The earthed rubber skin of a submersible surge arrester has one hole, through which its insulation was injected. This piece closes it for good.
- The hole sits in a round boss 20.5 mm across. It is 15 mm wide at the boss's top face and narrows inwards at 20 degrees a side.
- Cured insulation fills it up to 6 mm below that face.
- The skin must be electrically whole afterwards, at earth potential, to IEEE 592.
- Water must stay out for the arrester's life; the closure is never opened.
- It may stand up to 8 mm above the boss.
- 20,000 are needed a year.

An insulating plug would leave a gap in the earthed skin, so the cap is semiconducting EPDM like the skin round it, bedded in conductive glue.

Its stem repeats the hole's cone with 0.25 mm of room a side and is 5 mm long in a 6 mm deep hole. The glue therefore has a bed 1 mm thick under the stem, and the rim, not the stem, sets the depth.

The rim is 25 mm across and 3 mm thick. It covers the whole top of the 20.5 mm boss, so water would have to cross that face and then pass down the glued cone. A crown, 18 mm across and 2 mm high, tops it; in all it stands 5 mm above the boss.

The piece is compression moulded. It is widest at the rim, so the mould parts at the rim's middle and both sides draw freely.

The model, in OpenSCAD:

```openscad
// Port cap.

$fn = 96;

EDGE_R = 0.8;
PORT_BORE = 15;
PORT_CONE = 20;  // degrees a side
PORT_STEM_L = 5;
GLUE_GAP = 0.25;
PORT_RIM_D = 25;
PORT_RIM_T = 3;
PORT_RIM_EDGE = 1.2;
PORT_CROWN_D = 18;
PORT_CROWN_T = 2;

// Profiles are drawn across the whole axis, with y as the height.
module rod(d, z0, z1) {
    translate([-d / 2, z0]) square([d, z1 - z0]);
}

// The port's bore between two heights from the port's top, less a gap a side.
module port_cone(start, end, gap = 0) {
    r0 = PORT_BORE / 2 - gap + start * tan(PORT_CONE);
    r1 = PORT_BORE / 2 - gap + end * tan(PORT_CONE);
    polygon([[-r0, start], [r0, start], [r1, end], [-r1, end]]);
}

// Rounds the outer corners and leaves the inner ones sharp.
module rounded(r) {
    offset(r = r) offset(delta = -r) children();
}

module cap() {
    rotate_extrude() intersection() {
        union() {
            rounded(PORT_RIM_EDGE) rod(PORT_RIM_D, 0, PORT_RIM_T);
            // the crown and the stem meet inside the rim
            rounded(EDGE_R) {
                rod(PORT_CROWN_D, PORT_RIM_T / 2, PORT_RIM_T + PORT_CROWN_T);
                port_cone(-PORT_STEM_L, PORT_RIM_T, GLUE_GAP);
            }
        }
        translate([0, -PORT_RIM_D / 2]) square(PORT_RIM_D);
    }
}

cap();
```
